Waste enters a boat's 12 V pump through this part, is cut up in it and passes to the impeller behind.

Datum: your rear face on the shaft axis, in mm; angles anticlockwise from 3 o'clock, seen from the front.

- Inlet: 38 mm hose, or male 1 1/2 NPT into a tank fitting.
- Behind: a 1 mm gasket, open to R26.6 and, below, from x −15.8 to 22 out to R37; then a plate slotted 8.5 wide at R31, 252–288°.
- M5 studs at R34.5, 90/210/330°, with nuts; 4 mm pegs, 3.3 high, at R34.5, 186/350°.
- Cutter: three prongs, 47 across, 10 high; the shaft ends at 19.
- Nothing thicker than 4 mm may pass.
- Loads: 1.4 bar, 150 N on the hose, 85 N from a jammed prong.
- Floor 42 below the axis.
- 20,000 a year.

Thread, barb, chamber and channel in one piece call for injection moulding. Glass-filled PBT is stiff, and tough enough for a thread that is screwed home. Side splits form the outside; cores from both ends form the passage.

The 38 mm spigot stands in front of the NPT thread, so one part serves both connections: for a tank fitting the spigot is sawn off.

Five teeth, 2.8 mm thick, cross the mouth of the channel to the plate's slot. Their gaps are 3 mm at most, and they clear the prongs by about 0.4 mm. They hang 9.2 mm from the channel's roof, so 85 N at the tip bends the root, about 6.7 x 3 mm, to 80 MPa. A stone at full speed may still break one.

Walls are mostly 3 to 4 mm, with pockets in the 6 mm flange to match. The chamber is 56 mm outside, which leaves room for a socket on each nut. A 0.2 mm ridge presses the gasket round its opening.

The part in CadQuery (millimetres):

```python
"""Inlet housing."""

from math import cos, radians, sin, tan
import cadquery as cq

HEAD_R = 41
DRAFT, BORE_DRAFT = 1, 0.5
GASKET_T = 1
OPENING_R = 26.6
OPENING_X = 22
RIDGE_W, RIDGE_H, RIDGE_SET = 1, 0.2, 0.7  # a ridge on the rear face squeezes the gasket round its opening
STUD_HOLE_D = 5.5
STUD_CIRCLE_R = 34.5
STUD_ANGLES = (90, 210, 330)
PEG_D, PEG_H, PEG_PLAY, PEG_ANGLES = 4, 3.3, 0.2, (186, 350)  # uneven pegs centre the housing and let the stack go on one way only
FLANGE_T, LOBE_W, LOBE_H = 6, 38, 11.5
CHAMBER_R, CHAMBER_TOP = 27.8, 21  # leaves room for a 12.5 mm socket on each nut
NECK_R, NECK_START = 21.4, 30
THREAD_END, THREAD_START, SHOULDER_R = 39.5, 62.5, 20.6
NPT_R, NPT_SMALL_R, NPT_PITCH, NPT_TAPER = 48.26 / 2, 47.1 / 2, 25.4 / 11.5, 1 / 32  # 1 1/2-11.5 NPT, taper a side
NPT_FLAT, NPT_DEPTH, NPT_TURNS = 0.25, 1.57, 9.5
INLET_R, INLET_BARB_R, INLET_TIP_R, INLET_BORE_R = 19, 19.6, 18.4, 15  # for 38 mm hose
SPIGOT_START, BARB_START, HOUSING_L = 68.5, 94, 99
WALL, CHAMBER_BORE_R, NECK_BORE_R, CHANNEL_R = 3.2, 24.6, 18.6, 37
CHANNEL_W = LOBE_W - 2 * WALL
TEETH, TOOTH_T, TOOTH_GAP, TOOTH_END_R = 5, 2.8, 3, 30.5  # the comb across the channel's mouth
RELIEF_R, RELIEF_W, RELIEF_ANGLES = 33.5, 7, ((10, 72), (108, 170))  # pockets that thin the flange
CUTTER_R = 23.5
COMB_GAP = 0.4
PRONG_H = 10


def polar(r, angle):
    return r * cos(radians(angle)), r * sin(radians(angle))


def slope(length, angle=DRAFT):
    return length * tan(radians(angle))


STUDS = [polar(STUD_CIRCLE_R, a) for a in STUD_ANGLES]
PEGS = [polar(STUD_CIRCLE_R, a) for a in PEG_ANGLES]


def turned(points):
    """A solid of revolution about the Z axis, from (radius, height) corners."""
    return cq.Workplane("XZ").polyline(points).close().revolve(360, (0, 0), (0, 1))


def arc_slot(radius, start, end, width, depth, corner):
    """A drafted pocket along an arc, with round ends and a rounded floor edge."""
    foot, top = width / 2, width / 2 - slope(depth)
    section = (
        cq.Sketch()
        .polygon([(-foot, 0), (foot, 0), (top, depth), (-top, depth), (-foot, 0)])
        .vertices(">Y")
        .fillet(corner)
        .reset()
    )
    half_section = (
        cq.Sketch()
        .polygon([(0, 0), (foot, 0), (top, depth), (0, depth), (0, 0)])
        .vertices(">Y and (not <X)")
        .fillet(corner)
        .reset()
    )

    def upright(angle, facing):
        """A vertical workplane on the arc at an angle, its x axis facing the given way."""
        return cq.Workplane(cq.Plane(origin=(*polar(radius, angle), 0), xDir=(*polar(1, facing), 0), normal=(*polar(1, facing - 90), 0)))

    middle = upright(start, start).placeSketch(section).revolve(end - start, (-radius, 0), (-radius, 1))
    start_cap = upright(start, start + 180).placeSketch(half_section).revolve(180, (0, 0), (0, 1))
    end_cap = upright(end, end).placeSketch(half_section).revolve(180, (0, 0), (0, 1))
    return middle.union(start_cap).union(end_cap)


def lobe_outline(width, reach, corner):
    """The channel under the cutter chamber, seen from the inlet."""
    return (
        cq.Sketch()
        .push([(0, -(reach + 1) / 2)])
        .rect(width, reach + 1)
        .reset()
        .circle(reach, mode="i")
        .reset()
        .vertices("<Y")
        .fillet(corner)
        .reset()
    )


def gasket_opening(grown=0.0):
    """The opening of the gasket behind, grown outward by a margin."""
    outer = cq.selectors.BoxSelector((-HEAD_R, -HEAD_R, -1), (HEAD_R, -OPENING_R, 1))
    inner = cq.selectors.BoxSelector((-HEAD_R, -OPENING_R, -1), (HEAD_R, -1, 1))
    return (
        cq.Sketch()
        .push([((OPENING_X - CHANNEL_W / 2) / 2, -HEAD_R / 2)])
        .rect(CHANNEL_W / 2 + OPENING_X + 2 * grown, HEAD_R)
        .reset()
        .circle(CHANNEL_R + grown, mode="i")
        .circle(OPENING_R + grown)
        .clean()
        .reset()
        .vertices(outer)
        .fillet(3 + grown)
        .reset()
        .vertices(inner)
        .fillet(3 - grown)
        .reset()
    )


def gasket_ridge(height):
    inside = cq.Workplane("XY").placeSketch(gasket_opening(RIDGE_SET)).extrude(height)
    return cq.Workplane("XY").placeSketch(gasket_opening(RIDGE_SET + RIDGE_W)).extrude(height).cut(inside)


def thread_r(z):
    return NPT_SMALL_R + (THREAD_START - z) * NPT_TAPER


def thread_ridge():
    """The right-handed, tapered 60 degree pipe thread, in half turns; each end sinks into the root over a quarter turn."""
    def section(turn):
        z = THREAD_END + (turn + 0.5) * NPT_PITCH
        sunk = (NPT_DEPTH + 0.05) * max(0, 1 - 4 * min(turn, NPT_TURNS - turn)) ** 2
        foot, crest = thread_r(z) - NPT_DEPTH - 0.05, min(thread_r(z), NPT_R)
        flank = [(r - sunk, NPT_FLAT / 2 + slope(thread_r(z) - r, 30)) for r in (foot, crest)]
        corners = [(r, -w) for r, w in flank] + flank[::-1]
        return cq.Wire.makePolygon([cq.Vector(*polar(r, 360 * turn - 60), z + w) for r, w in corners], close=True)

    halves = [cq.Solid.makeLoft([section((half + k / 16) / 2) for k in range(17)]) for half in range(round(2 * NPT_TURNS))]
    return cq.Workplane("XY").newObject(halves)


def housing_outside():
    """The inlet housing before it is hollowed."""
    body = (
        turned([(0, 0), (HEAD_R, 0), (HEAD_R - slope(FLANGE_T), FLANGE_T), (CHAMBER_R + slope(CHAMBER_TOP - FLANGE_T), FLANGE_T),
                (CHAMBER_R, CHAMBER_TOP), (NECK_R, NECK_START), (NECK_R, THREAD_END - 1), (thread_r(THREAD_END) - NPT_DEPTH, THREAD_END - 0.2),
                (NPT_SMALL_R - NPT_DEPTH, THREAD_START + 0.2), (SHOULDER_R, THREAD_START + 0.3), (INLET_R, SPIGOT_START),
                (INLET_R, BARB_START - 0.6), (INLET_BARB_R, BARB_START), (INLET_TIP_R, HOUSING_L), (0, HOUSING_L)])
        .edges("%CIRCLE")
        .filter(lambda e: abs(e.Center().z - FLANGE_T) < 0.01)
        .fillet(1.4)
    )
    lobe = (
        cq.Workplane("XY")
        .placeSketch(lobe_outline(LOBE_W, HEAD_R, 6))
        .extrude(LOBE_H, taper=DRAFT)
        .faces(">Z")
        .edges("not >Y")
        .fillet(3.5)
    )
    skirt = (
        cq.Workplane("XY", origin=(0, 0, FLANGE_T))
        .placeSketch(lobe_outline(LOBE_W + 3, HEAD_R - 2, 6))
        .extrude(1.5, taper=50)
    )
    return body.union(lobe).union(skirt).union(thread_ridge())


def comb():
    """The fixed teeth that the prongs shear against. They run down the chamber's wall to just short of the plate; all waste passes between them."""
    foot, height = 0.1 - GASKET_T, CHAMBER_TOP + 3
    lean, r = slope(height, BORE_DRAFT), CUTTER_R + COMB_GAP + slope(PRONG_H, BORE_DRAFT)
    teeth = (
        cq.Sketch()
        .rarray(TOOTH_T + TOOTH_GAP, 1, TEETH, 1)
        .trapezoid(TOOTH_T + 2 * lean, height, 90 - BORE_DRAFT, angle=180)
        .reset()
    )
    ring = turned([(r, foot), (TOOTH_END_R, foot), (TOOTH_END_R + lean, foot + height), (r - lean, foot + height)])
    return cq.Workplane("XZ", origin=(0, 0, foot + height / 2)).placeSketch(teeth).extrude(HEAD_R).intersect(ring)


def housing_hollow():
    """Cutter chamber, neck, channel, holes for studs and pegs, and the pockets that thin the flange: all open to the gasket face."""
    left, right = [arc_slot(RELIEF_R, *angles, RELIEF_W, FLANGE_T - WALL, 0.8) for angles in RELIEF_ANGLES]
    channel = (
        cq.Workplane("XY")
        .placeSketch(lobe_outline(CHANNEL_W, CHANNEL_R, 3))
        .extrude(LOBE_H - WALL, taper=DRAFT)
        .faces(">Z")
        .edges("not >Y")
        .fillet(1.5)
    )
    bore = turned([(0, 0), (CHAMBER_BORE_R + slope(CHAMBER_TOP - 1), 0), (CHAMBER_BORE_R, CHAMBER_TOP - 1), (NECK_BORE_R, NECK_START - 1.5),
                   (NECK_BORE_R - 0.4, THREAD_START - 4), (INLET_BORE_R, SPIGOT_START - 1), (0, SPIGOT_START - 1)])
    stud_holes = cq.Workplane("XY").pushPoints(STUDS).circle(STUD_HOLE_D / 2).extrude(FLANGE_T)
    peg_holes = cq.Workplane("XY").pushPoints(PEGS).circle((PEG_D + PEG_PLAY) / 2).extrude(PEG_H + 0.3)
    return channel.union(bore).cut(comb()).union(left).union(right).union(stud_holes).union(peg_holes)


def tooth_feet():
    """The feet of the teeth, which stand on the housing's gasket face."""
    below = cq.Workplane("XY").rect(2 * HEAD_R, 2 * HEAD_R).extrude(-GASKET_T)
    return comb().intersect(below)


def inlet_bore():
    return turned([(0, SPIGOT_START - 1), (INLET_BORE_R, SPIGOT_START - 1), (INLET_BORE_R + 0.3, HOUSING_L - 1.5),
                   (INLET_BORE_R + 1.2, HOUSING_L), (0, HOUSING_L)])


result = (
    housing_outside()
    .cut(housing_hollow())
    .cut(inlet_bore())
    .union(tooth_feet())
    .union(gasket_ridge(-RIDGE_H))
)
```
